When a submersible dives, its antenna arm, a 20 steel tube, folds aft and must come to rest on something that stops it and keeps it from swaying. The support stands in a foam pocket 32 long, 420 behind the arm's pivot. The pocket is open to the hull's side, and its floor is 46.7 wide: it reaches 28 inboard of the folded tube's axis and 18.7 outboard, where the skin cuts it off. The folded tube's axis runs lengthwise 52 above the pocket's floor, directly over an M8 thread in the frame beneath the foam. The arm's drive can press with 8 N m, the tube's paintless surface shouldn't be worn by steel or grit, sea water is all round, and two supports are needed a year.

The load is small: 8 N m at 420 is 19 N. A plastic is enough, and it spares the tube. With two a year and a groove crossing a bolt well, sintered PA12 gives the shape in one step.

The block is 30 × 34 and 48 high. A groove of radius 10 along its top, 6 deep, cradles the tube and stops it from swaying, while it can still lift straight out.

The bolt must stand directly under the tube, so its head is sunk down a 21 well to a seat 14 above the floor. The tube then bears on the two ends of the groove. Walls of 4.5 or more remain round the well.

At 30 long in a pocket of 32, the block cannot turn far on its single bolt, so the groove stays in line with the arm.

The part in build123d (millimetres):

```python
"""Arm rest."""

from collections import namedtuple
from build123d import *

PIVOT = (2760, -140, 300)  # of the antenna arm
REST_Z = 270
REST = (30, 34, 48)
REST_SEAT = 14
ARM_OFFSET = 22
ARM_D = 20
UP = (0, 0, 1)
PORT = (0, 1, 0)
AHEAD = (1, 0, 0)
Recess = namedtuple("Recess", "at way size run", defaults=(700,))
CLEARANCE = {3: 3.4, 4: 4.5, 5: 5.5, 6: 6.6, 8: 9, 10: 11, 12: 13}
STANDING = (Align.CENTER, Align.CENTER, Align.MIN)


def facing(at, way):
    """The plane at that point which faces that way. Its x runs lengthwise, or to port where it faces along the vehicle."""
    way = Vector(way).normalized()
    across = Vector(PORT if abs(way.X) > 0.99 else AHEAD)
    return Plane(tuple(at), across - way * across.dot(way), way)


def outline_of(size):
    with BuildSketch() as sketch:
        RectangleRounded(*size) if isinstance(size, tuple) else Circle(size / 2)
    return sketch.sketch


def sink(recesses):
    """Cuts the recesses in the piece that is being built."""
    for r in recesses:
        extrude(facing(r.at, r.way) * outline_of(r.size), r.run, dir=r.way, mode=Mode.SUBTRACT)


with BuildPart() as rest:
    Box(*REST, align=STANDING)
    fillet(rest.edges().filter_by(Axis.Z), 4)
    sink([Recess((-REST[0], 0, PIVOT[2] + ARM_OFFSET - REST_Z), AHEAD, ARM_D), Recess((0, 0, REST_SEAT), UP, 21), Recess((0, 0, 0), UP, CLEARANCE[8])])

result = rest.part
```
